Each side of a robot's wrist has a cast cover over a toothed belt. A 32 mm round window in it gives access to the pulley. This part shuts the window.

The cover offers a flat round boss, 112 mm across, concentric with the window. On it are:

- six M4 threads on a 44 mm circle, at 0°, 60° and so on;
- six M4 threads on a 92 mm circle, at 30°, 90° and so on;
- six sunk M5 screws on the same 92 mm circle, at 0°, 60° and so on, heads 8.5 mm wide. They hold the cover and must come out with this part still in place.

It carries no load except knocks. Dust and splashes must stay out; sealant may be used. It sits at the wrist, where every gram counts, in plain view. Need: 1,600 a year.

A flat disc is enough, because boss and window lie in one plane. It is cut by laser from 2 mm 5052-H32 sheet, tumbled and painted. It weighs about 50 g.

The disc is 112 mm across, the same as the boss, so no rim stands out to catch a hose.

Twelve 4.5 mm holes match the M4 threads. The inner ring presses the sheet down close round the window, where a leak would start, and the outer ring holds the rim. Thin sheet between widely spaced screws would lift, and both rings prevent that in the sealant bed.

Six more holes, 10 mm wide, lie over the cover's own screws. Their 8.5 mm heads pass through, so the lid can stay on when the cover comes off. These holes still leave 5 mm of sheet to the rim.

CAD program (CadQuery, mm):

```python
"""Pulley lid."""

import cadquery as cq

M4_CLEAR = 4.5  # ISO 273
M5_SINK = 10  # ISO 4762
SIDE_COVER_PCD = 92
PULLEY_LID_D = 112
PULLEY_LID_T = 2
PULLEY_LID_PCD = 44


def make_pulley_lid():
    """Shuts the window over a wrist pulley."""
    return (
        cq.Workplane("XY")
        .circle(PULLEY_LID_D / 2)
        .extrude(PULLEY_LID_T)
        .faces(">Z")
        .workplane(origin=(0, 0, 0))
        .tag("top")
        .polarArray(SIDE_COVER_PCD / 2, 0, 360, 6)
        .hole(M5_SINK)
        .workplaneFromTagged("top")
        .polarArray(SIDE_COVER_PCD / 2, 30, 360, 6)
        .hole(M4_CLEAR)
        .workplaneFromTagged("top")
        .polarArray(PULLEY_LID_PCD / 2, 0, 360, 6)
        .hole(M4_CLEAR)
    )


result = make_pulley_lid()
```
